The aircraft's clockwise rotors, seen from above, each carry two of this folding blade. Origin at the blade's pivot, x toward the tip, in mm.

- The pivot is 9.3 from the rotor's shaft. Its boss is Ø4.4 at the root.
- The hub holds the blade's root between two faces 3.1 apart. The root there may be 8 wide.
- In plan, the neighbouring rotor's shaft is 234 away at blade height, with the same size of propeller. Keep the tips at least 5 apart.

A pair must lift 2.8 N at 5,700 rpm for hovering, on as little power as possible, and 7.6 N at 9,500 rpm. Blades swing open by spinning and are folded by hand. They will hit grass and twigs, so they are a cheap spare. Annual quantity: 200,000, plus spares.

Low hover power calls for the largest disc that fits. The tip lies 102.5 mm from the pivot, which makes a 224 mm disc and leaves about 10 mm to the neighbour.

The pitch is 22° near the root, where the blade moves slowly, and falls to 9° at the tip. The chord is widest, 26.5 mm in plan, at 31 mm from the pivot. Thickness tapers from 2.6 to 1.0 mm, which keeps mass away from the tip.

At 9,500 rpm a blade of about 3.4 g pulls with 0.0034 kg x 0.054 m x (995 rad/s)² = 180 N. The weakest place is beside the eye's hole: 180 N / 9.8 mm² = 18 MPa. PA6-GF30 carries that, and gating at the eye lays its fibres along the pull.

The eye is 2.8 mm thick in a 3.1 mm gap. That play lets the blade tip up by about 2°. Lift against pull needs little more than 1°, so the blade cones instead of bending at its root.

The part in CadQuery (millimetres):

```python
"""Clockwise blade."""

import math
import cadquery as cq

HUB_W = 8
EYE_T = 2.8
BOSS_D = 4.4
BLADE_LINES = ((2, 3.2, -3.2, 0, 2.4, 0), (7, 3.6, -4.2, 5, 2.4, 0.2), (13, 4.8, -8.2, 17, 2.2, 1.2), (22, 6.2, -15.5, 22, 1.9, 2.2), (31, 7, -19.5, 20, 1.7, 2.8), (45, 7.2, -17, 17, 1.5, 3),
               (64, 6.5, -13.5, 13, 1.3, 3.2), (83, 5, -11, 10.5, 1.15, 3.4), (93.5, 2.8, -10.2, 9.5, 1.05, 3.4), (99, -1.5, -10, 9, 1, 2.9), (102.5, -7.5, -10, 9, 0.9, 2.1))


def tan(angle):
    return math.tan(math.radians(angle))


def faired(rows, count, size=3):
    """Rows at even steps, on curves that pass through the given ones and never overshoot them."""
    if len(rows) == 2:
        return list(rows)
    steps = [math.hypot(b[0] - a[0], max(abs(v - u) for u, v in zip(a[1:size], b[1:size]))) for a, b in zip(rows, rows[1:])]
    rates = [[(v - u) / h for u, v in zip(a, b)] for a, b, h in zip(rows, rows[1:], steps)]
    slopes = [rates[0], *([2 * p * q / (p + q) if p * q > 0 else 0 for p, q in zip(a, b)] for a, b in zip(rates, rates[1:])), rates[-1]]
    out = []
    for i in range(count - 1):
        s, k = i * sum(steps) / (count - 1), 0
        while s > steps[k]:
            s, k = s - steps[k], k + 1
        t, h = s / steps[k], steps[k]
        out.append([(1 + 2 * t) * (1 - t) ** 2 * a + t * (1 - t) ** 2 * h * p + t * t * (3 - 2 * t) * b + t * t * (t - 1) * h * q for a, b, p, q in zip(rows[k], rows[k + 1], slopes[k], slopes[k + 1])])
    return [*out, rows[-1]]


def blade_stations():
    """At each station: x, the leading and trailing edges (x, y, z), and the thickness."""
    return [(x, cq.Vector(x, lead, z), cq.Vector(x, trail, z - (lead - trail) * tan(pitch)), thick) for x, lead, trail, pitch, thick, z in faired(BLADE_LINES, 26)]


def blade_camber(x, lead, trail):
    return 0.045 * (trail - lead).Length * min(max(x - 6, 0) / 14, 1)


def blade():
    """An anticlockwise blade: origin at its pivot, x along it, the leading edge toward y."""
    def section(x, lead, trail, thick):
        chord, camber = trail - lead, blade_camber(x, lead, trail)
        curve = lambda way: [lead, lead + chord * 0.01 + cq.Vector(0, 0, way * 0.62 * thick), lead + chord * 0.3 + cq.Vector(0, 0, camber * 1.4 + way * 0.72 * thick),
                             lead + chord * 0.7 + cq.Vector(0, 0, camber + way * 0.45 * thick), trail + cq.Vector(0, 0, way * 0.36)]
        upper, lower = curve(1), curve(-1)
        return cq.Wire.assembleEdges([cq.Edge.makeBezier(upper), cq.Edge.makeLine(upper[-1], lower[-1]), cq.Edge.makeBezier(lower[::-1])])

    hub = cq.Workplane("XY").circle(HUB_W / 2).extrude(EYE_T / 2, both=True)
    bore = cq.Workplane("XY").circle(BOSS_D / 2 + 0.05).extrude(EYE_T, both=True)
    loft = cq.Solid.makeLoft([section(*station) for station in blade_stations()])
    return cq.Workplane(obj=loft).union(hub).cut(bore)


result = blade().mirror("XZ")
```
